Two flat aluminium jaws squeeze a strapped pack of tile cartons from both sides and lift it by friction alone; each needs a lining that grips. The pack weighs 60 kg and is 112 mm high. Take the jaw's front lower corner as zero: the jaw's face runs 100 mm back at the bottom, and from 50 mm up it is at least 275 mm long. Its lower edge hangs 3 mm above the pack's underside, and the pack's middle lies 57.5 mm back. Each jaw presses with 2,300 N. The lining may be up to 10 mm thick. Cartons are dusty, and worn linings are replaced. With two to a gripper, 3,000 are needed a year.

Friction does all the lifting, so the material comes first: natural rubber grips cardboard well and gives way to its dents. With a coefficient of 0.5, two pads hold 2 x 0.5 x 2,300 = 2,300 N against the pack's 589 N. Dust will lower that, so the grip needs a test.

The pad is a plain 6 mm sheet, cut on a steel-rule die and glued on. No screw heads can then touch the carton.

Its outline follows the jaw's foot, 100 mm long, and above it reaches 126 mm back and 107 mm up, just inside the pack's height. I don't line the jaw's whole length, because the pad's centre should lie at the pack's middle. At this length it is 57.7 mm back, so the pack's weight doesn't turn it between the jaws. The area is 12,200 mm², which keeps the pressure on the carton to 0.19 MPa.

The part in build123d (millimetres):

```python
"""Jaw pad. x points forward and y up; the jaw's front lower corner lies at x = 150, y = -437."""

from build123d import *

JAW_HALF = 150
JAW_TIP = -437
TIP_X = 50
PAD_T = 6


def outline(plane, corners, radius=0):
    """A sketch through corners (u, v), or (u, v, fillet)."""
    with BuildSketch(plane) as sketch:
        Polygon(*[c[:2] for c in corners], align=None)
        for c in corners:
            if r := c[2] if len(c) > 2 else radius:
                fillet(sketch.vertices().sort_by_distance((*c[:2], 0))[0], r)
    return sketch.sketch


def slab(plane, corners, thick, radius=0, edge=0, draft=0, mode=Mode.ADD):
    """Extrudes an outline along its plane's normal, with drafted sides and rounded rims if asked."""
    with BuildPart(mode=Mode.PRIVATE) as piece:
        extrude(outline(Plane.XY, corners, radius), thick, dir=(0, 0, 1), taper=draft)
        if edge:
            rims = piece.edges().group_by(Axis.Z)
            fillet(rims[-1] if draft else rims[0] + rims[-1], edge)
    add(plane.location * piece.part, mode=mode)


JAW_FACE = [(JAW_HALF, JAW_TIP, 6), (TIP_X, JAW_TIP, 6), (TIP_X, -387, 8), (-125, -387, 10), (-JAW_HALF, -355, 10)]
PAD_REAR, PAD_UPPER = 24, -330  # the pad's centroid lies at the pack's middle, so the weight doesn't turn the pack
PAD_OUTLINE = [(PAD_REAR, PAD_UPPER, 3), (JAW_HALF, PAD_UPPER, 3), *JAW_FACE[:3], (PAD_REAR, JAW_FACE[2][1], 3)]

with BuildPart() as pad:
    slab(Plane.XY.offset(-PAD_T), PAD_OUTLINE, PAD_T)

result = pad.part
```
